Halfway along each side of a laser cutter's base frame, a slim lower tube carries one end of a floor bearer, while the deep tube above it has stiffness to spare. This post links the two. The lower tube is 40 mm wide and its top lies 182 mm above the workshop floor; the upper tube is 80 mm wide and its underside lies at 575 mm. Their outer faces are flush.

The cabinet floor pulls down on the post with about 170 N; allow 500 N for a fitter who leans in. Two side panels meet just outside it with a 10 mm gap, centred on the post, which should not be open to lint. The builder needs 120 a year.

The post hangs the slim tube from the deep one, so it works mostly in tension. A 40 × 40 × 2.5 mm S235 tube has about 360 mm² of steel, and 500 / 360 = 1.4 MPa, so strength doesn't choose the section.

Width does. At 40 mm it matches the lower tube, stands flush with the outer faces, and reaches 15 mm behind the edge of each side panel, which covers the gap between them.

The length is the distance between the tubes: 575 − 182 = 393 mm. Both ends are sawn square and welded. There are no holes, so either end can go up. Coating follows the welding of the frame.

The part in build123d (millimetres):

```python
"""Middle post."""

from build123d import *

X, Y, Z = Vector(1, 0, 0), Vector(0, 1, 0), Vector(0, 0, 1)
BASE_LOW = 142
BASE_TOP = 695
TUBE = 40
DEEP_TUBE = 120
TUBE_WALL = 2.5
TUBE_INSIDE_R = 2
SILL_TOP = BASE_LOW + TUBE
RAIL_LOW = BASE_TOP - DEEP_TUBE


def rect(u0, u1, v0, v1, r=0):
    return [(u0, v0, r), (u1, v0, r), (u1, v1, r), (u0, v1, r)]


def around(size, at=(0, 0), r=0):
    return rect(at[0] - size[0] / 2, at[0] + size[0] / 2, at[1] - size[1] / 2, at[1] + size[1] / 2, r)


def outline(points):
    """A polygon; a third number rounds that corner."""
    with BuildSketch() as shape:
        Polygon(*[p[:2] for p in points], align=None)
        for u, v, *radius in points:
            if any(radius):
                fillet(shape.vertices().sort_by_distance((u, v))[0], radius[0])
    return shape.sketch


def pad(axis, shape, start, end, mode=Mode.ADD):
    plane, along = {"X": (Plane.YZ, X), "Y": (Plane.XZ, Y), "Z": (Plane.XY, Z)}[axis]
    sketch = outline(shape) if isinstance(shape, list) else shape
    extrude(Pos(along * start) * (plane * sketch), amount=end - start, dir=along, mode=mode)


def cut(axis, shape, start, end):
    pad(axis, shape, start, end, Mode.SUBTRACT)


def box_tube(axis, size, at, start, end, wall=TUBE_WALL):
    pad(axis, around(size, at, wall + TUBE_INSIDE_R), start, end)
    cut(axis, around((size[0] - 2 * wall, size[1] - 2 * wall), at, TUBE_INSIDE_R), start, end)


with BuildPart() as piece:
    box_tube("Z", (TUBE, TUBE), (0, 0), SILL_TOP, RAIL_LOW)

result = piece.part
```
